Two 17 kg batteries stand in line in a housing that may be turned upside down in handling, and two of these parts, side by side, must keep both down on their foam pads. Take as datum an M5 thread in the top of the bulkhead between the batteries; a second one lies 270 mm forward, in the next bulkhead. Battery tops are level with the bulkheads' tops and run from 9 to 261 mm on both sides of the datum. At the rear there is no thread, but a fixed rim overhangs from 265 mm back, with its underside 3.5 mm above the batteries; the end wall is at 272 mm. Props on the bulkheads stand 16 mm to one side of the threads' line. Yearly need: 40.

Upside down, each strap carries half of each battery, 83 N, over a span of about 268 mm. The 3.5 mm under the rim limits the thickness, so I choose 3 mm stainless 316. At 26 mm wide it bears 83 × 268/8 / ((26 - 5.5) × 3²/6) = 90 MPa at the middle screw's hole, and bows about 1 mm.

The strap is a flat strip 549 mm long, laser-cut with no bends. Its rear end reaches 6 mm under the rim, which holds it there without a screw, and stops 1 mm short of the end wall. Two 5.5 mm holes, 270 mm apart, take the M5 screws into the bulkheads. To remove it, undo both screws, slide it forward and lift it out. The width leaves 3 mm to the props.

CAD program (FreeCAD, mm):

```python
"""Battery strap. Its rear end hooks under the rim.

x points forward and z up from the battery tops; the hole over the datum thread is at x = -150."""

import FreeCAD as App
import Part
from FreeCAD import Vector

CLEAR = {3: 3.4, 4: 4.5, 5: 5.5, 6: 6.6, 8: 9, 10: 11, 12: 13.5}  # ISO 273 medium
POD_FRONT = 470
WALL_T = 12
END_WALL_X, BULKHEAD_X = (-434, POD_FRONT - WALL_T), (-156, 114)  # rear faces
STRAP_W = 26
STRAP_T = 3


rear, front = END_WALL_X[0] + WALL_T + 1, BULKHEAD_X[1] + WALL_T + 2
strap = Part.makeBox(front - rear, STRAP_W, STRAP_T, Vector(rear, -STRAP_W / 2, 0))
strap = strap.makeFillet(3, [e for e in strap.Edges if e.BoundBox.ZLength > STRAP_T / 2])
for x in BULKHEAD_X:
    strap = strap.cut(Part.makeCylinder(CLEAR[5] / 2, STRAP_T + 2, Vector(x + WALL_T / 2, 0, -1)))

result = strap
Part.show(result)
```
